Needed: 20,000 a year of a support for a fixed steel pin, 6 mm in diameter and 30 mm long, on which a gear turns inside the flooded hull of a pool skimmer. It stands on two plastic posts, 6 mm in diameter and 20 mm apart, each cored for a 2.9 mm tapping screw. Ribs that brace the posts start 1.3 mm below their tops. The pin lies horizontally, square to the line between the posts and midway between them, 14 mm above their tops.

Distances outward from the posts' plane: the gear starts at 6.3 mm, and an upright shaft's surface stands at 27 mm, in line with the pin. In a jam the teeth push with 21 N parallel to the line of posts at 21.5 mm, and with 11 N vertically at 13.5 mm. On one side another part begins 17.7 mm from the pin's axis. The water is chlorinated.

The pin is loaded well outside the posts, so the job is to hold it square. I mould the bracket in glass-filled polypropylene, stiff enough and safe in chlorine: an 11 mm barrel, 12 mm long, on a 3.8 mm web and a 3.6 mm foot.

The 21 N at 21.5 mm tries to twist the bracket with 450 N·mm. The posts, 20 mm apart, take that as 23 N each. Sockets in the foot fit over the post tops, so the screws carry no side load. One socket is round and locates; the other is 0.8 mm longer than wide, so it stops rotation but forgives the posts' spacing.

The pin is pressed in with 0.06 mm of interference over 7 mm, against a 1.5 mm floor. Its outer end then lies 1.5 mm from the upright shaft, so it can't work out even if the grip relaxes. The foot is 30 mm long and ends 2.7 mm short of the neighbouring part.

The part in CadQuery (millimetres):

```python
"""Gear bracket. The origin lies on the pin's axis at the barrel's inner end, 6 mm inward of the posts' plane; +x is up, and +z points outward."""

import cadquery as cq

RIB_DRAFT = 0.01
SHAFT_D = 6
PRESS = 0.06
AXLE_Z = 66
BRACKET_LONG = 12
BRACKET_Z = 52
BRACKET_EAR = 10
BRACKET_FLOOR = 1.5
BRACKET_POST = 6
BRACKET_SLOT = 0.8  # one ear's socket and hole are this much longer than wide
SIDES = (1, -1)


def block(x, y, z, draft=0.0):
    """A block between pairs of limits, whose sides spread by draft for each mm along z."""
    long, wide, high = x[1] - x[0], y[1] - y[0], z[1] - z[0]
    grow = 2 * draft * high
    return (
        cq.Workplane("XY", origin=(sum(x) / 2, sum(y) / 2, z[0]))
        .rect(long, wide)
        .workplane(offset=high)
        .rect(long + grow, wide + grow)
        .loft(ruled=True)
    )


def turned(*points):
    """A solid of revolution about z through (radius, z) points."""
    return cq.Workplane("XZ").polyline(points).close().revolve(360, (0, 0, 0), (0, 1, 0))


def both_sides(half):
    return half + [(-x, y) for x, y in half[::-1]]


def bracket_holes():
    """Each screw's hole, under it the socket that takes the top of the hull's post. The round one locates the bracket; the other is a slot, and only clocks it."""
    r = BRACKET_POST / 2 + 0.05
    steps = [(r + 0.3, -20), (r + 0.3, -1), (r, -0.7), (r, 0), (1.55, 0), (1.55, 2.7)]
    pin = turned((0, -20), *steps, (0, 2.7))
    slot = cq.Workplane("YZ").polyline(both_sides(steps)).close().extrude(BRACKET_SLOT / 2, both=True)
    for s in SIDES:
        slot = slot.union(pin.translate((s * BRACKET_SLOT / 2, 0, 0)))
    holes = []
    for s, hole in zip(SIDES, (pin, slot)):
        ear = cq.Plane(origin=(BRACKET_Z - AXLE_Z, s * BRACKET_EAR, BRACKET_LONG / 2), xDir=(0, 1, 0), normal=(1, 0, 0))
        holes.append(cq.Workplane(obj=hole.val().moved(cq.Location(ear))))
    return holes


foot, r = BRACKET_Z - AXLE_Z, (SHAFT_D - PRESS) / 2
barrel = turned((0, 0), (5.5, 0), (5.5 - RIB_DRAFT * BRACKET_LONG, BRACKET_LONG), (0, BRACKET_LONG))
web = block((foot + 1, -4), (-1.9, 1.9), (0, BRACKET_LONG), -RIB_DRAFT)
ears = block((foot - 1.05, foot + 2.55), (-BRACKET_EAR - 5, BRACKET_EAR + 5), (0, BRACKET_LONG), -RIB_DRAFT * 0.9)
seat = turned((0, 0), (1.4, 0), (1.5, BRACKET_FLOOR), (r, BRACKET_FLOOR), (r, BRACKET_LONG - 3.5), (r + 0.05, BRACKET_LONG - 0.4), (r + 0.4, BRACKET_LONG), (0, BRACKET_LONG))

bracket = barrel.union(web).union(ears).cut(seat)
for hole in bracket_holes():
    bracket = bracket.cut(hole)

result = bracket
```
